Inside a rover's body one piece holds two circuit boards and the camera round the motors. Datum: middle of the axle; x sideways, y forward, z up, in mm.

- Body seats at z -37, with M3 threads at (±34,-11) and (±50,28).
- Walls: x ±58; rear y -18, only up to z -15; the front wall's inner face slopes from y 37.5 at z -37 to 40.7 at z -34.
- Motors: 24.4 across, along the axle.
- Power board, 80 x 43.5, underside z -30: M3 screws at (±36,29) and (-24,-3). Plugs are pushed in at (±7.6,7), (±6,13) and (0,27.5), among other places.
- Controller board, y -30 to 4, underside z 21: M3 screws at x ±48, y -25 and -9.
- Camera: back at y 41, 2.2 tapping screws at x ±11, z 5.
- The boards go in from above.
- Three a year.

One flat print in PETG holds everything, so boards and camera can be fitted to it with a straight screwdriver.

The floor is 3 mm thick. Its lower front edge is chamfered by 2.5 mm, because at z -37 the sloping wall is already at y 37.5 while the floor reaches 39.

Two arches, 9 mm thick at x ±48, carry the controller over the motors. Their octagonal openings measure 28 mm across flats, so they clear the motors by 1.8 mm and print without support. The board lies to the rear, so each arch leans out under it at 45°.

Posts 4 mm high lift the power board. Three have inserts. Of three plain ones, two stand near the middle plugs, so that the board does not bend, and one holds up the rear corner that has no screw.

The camera's mast is 4 mm thick and widens from 30 to 64 mm at its foot. Its two 2 mm pads have 1.7 mm holes for the tapping screws.

The model, in build123d:

```python
"""Tray."""

from build123d import *

M3_CLEAR = 3.4
INSERT_D = 4
INSERT_HOLE = 6.5
BOSS_D = 8
BENCH_FRONT = -18
CAMERA_Z = 5
TRAY_Z, TRAY_T, TRAY_X, TRAY_REAR, TRAY_FRONT = -37, 3, 56, BENCH_FRONT + 0.5, 39
TRAY_SCREWS = [(s * x, y) for s in (-1, 1) for x, y in ((34, -11), (50, 28))]
ARCH_X, ARCH_T, ARCH_WAY = 48, 9, 28  # the arches carry the controller, and stand clear of the motors
MAST_W, MAST_FOOT, MAST_KNEE, MAST_T, MAST_TOP = 30, 64, -5, 4, 15
CAMERA_HOLES, CAMERA_STAND = 22, 2
BOARD_STAND = 4
POWER_HOLES = [(-36, 29), (36, 29), (-24, -3)]
POWER_POSTS = [(0, 2), (24, -3), (0, 22)]
CONTROL_Y, CONTROL_Z = -17, 21
CONTROL_REAR = -13
CONTROL_FRONT = 21
CONTROL_HOLE_Y = 8
CONTROL_HOLES = [(x, y) for x in (-ARCH_X, ARCH_X) for y in (-CONTROL_HOLE_Y, CONTROL_HOLE_Y)]
DECK = TRAY_Z + TRAY_T
POWER_Z = DECK + BOARD_STAND
CAMERA_Y = TRAY_FRONT + CAMERA_STAND
UP = (Align.CENTER, Align.CENTER, Align.MIN)
DOWN = (Align.CENTER, Align.CENTER, Align.MAX)


def bore(places, diameter, depth, lead_in=0):
    """Holes down each place's z; the mouth is chamfered only if a lead-in is given."""
    with Locations(*places):
        Cylinder(diameter / 2, depth, align=DOWN, mode=Mode.SUBTRACT)
        if lead_in:
            Cone(diameter / 2, diameter / 2 + lead_in, lead_in, align=DOWN, mode=Mode.SUBTRACT)


def block(x, y, z, mode=Mode.ADD):
    """A box between two values on each axis."""
    with Locations((sum(x) / 2, sum(y) / 2, sum(z) / 2)):
        Box(abs(x[1] - x[0]), abs(y[1] - y[0]), abs(z[1] - z[0]), mode=mode)


CONTROL_SCREWS = [(x, CONTROL_Y + y) for x, y in CONTROL_HOLES]
CAMERA_SCREWS = [Location((x * CAMERA_HOLES / 2, CAMERA_Y, CAMERA_Z), (-90, 0, 0)) for x in (-1, 1)]

leg, rear, front, corbel = -TRAY_REAR, CONTROL_Y + CONTROL_REAR, CONTROL_Y + CONTROL_FRONT, CONTROL_Z - INSERT_HOLE
with BuildPart() as tray:
    block((-TRAY_X, TRAY_X), (TRAY_REAR, TRAY_FRONT), (TRAY_Z, DECK))
    chamfer(tray.edges().filter_by(Axis.X).group_by(Axis.Z)[0].sort_by(Axis.Y)[-1], TRAY_T - 0.5)
    for x in (-ARCH_X, ARCH_X):
        with BuildSketch(Plane.YZ.offset(x)):
            Polygon((-leg, DECK), (leg, DECK), (leg, CONTROL_Z - leg + front), (front, CONTROL_Z), (rear, CONTROL_Z), (rear, corbel),
                    (-leg, corbel + rear + leg), align=None)
            RegularPolygon(ARCH_WAY / 2, 8, major_radius=False, rotation=22.5, mode=Mode.SUBTRACT)
        extrude(amount=ARCH_T / 2, both=True)
    with BuildSketch(Plane.XZ.offset(-TRAY_FRONT)):  # camera mast
        Polygon((-MAST_FOOT / 2, DECK), (MAST_FOOT / 2, DECK), (MAST_W / 2, MAST_KNEE), (MAST_W / 2, MAST_TOP),
                (-MAST_W / 2, MAST_TOP), (-MAST_W / 2, MAST_KNEE), align=None)
    extrude(amount=MAST_T)
    with Locations(*CAMERA_SCREWS):
        Cone(2.5 + CAMERA_STAND * 0.75, 2.5, CAMERA_STAND, align=DOWN)
    with Locations(*[(x, y, DECK) for x, y in POWER_HOLES]):
        Cylinder(BOSS_D / 2 - 0.25, BOARD_STAND, align=UP)
    with Locations(*[(x, y, DECK) for x, y in POWER_POSTS]):
        Cylinder(2, BOARD_STAND, align=UP)
    bore([Pos(x, y, DECK) for x, y in TRAY_SCREWS], M3_CLEAR, TRAY_T)
    bore([Pos(x, y, POWER_Z) for x, y in POWER_HOLES], INSERT_D, POWER_Z - TRAY_Z)
    bore([Pos(x, y, CONTROL_Z) for x, y in CONTROL_SCREWS], INSERT_D, INSERT_HOLE)
    bore(CAMERA_SCREWS, 1.7, MAST_T + CAMERA_STAND)

result = tray.part
```
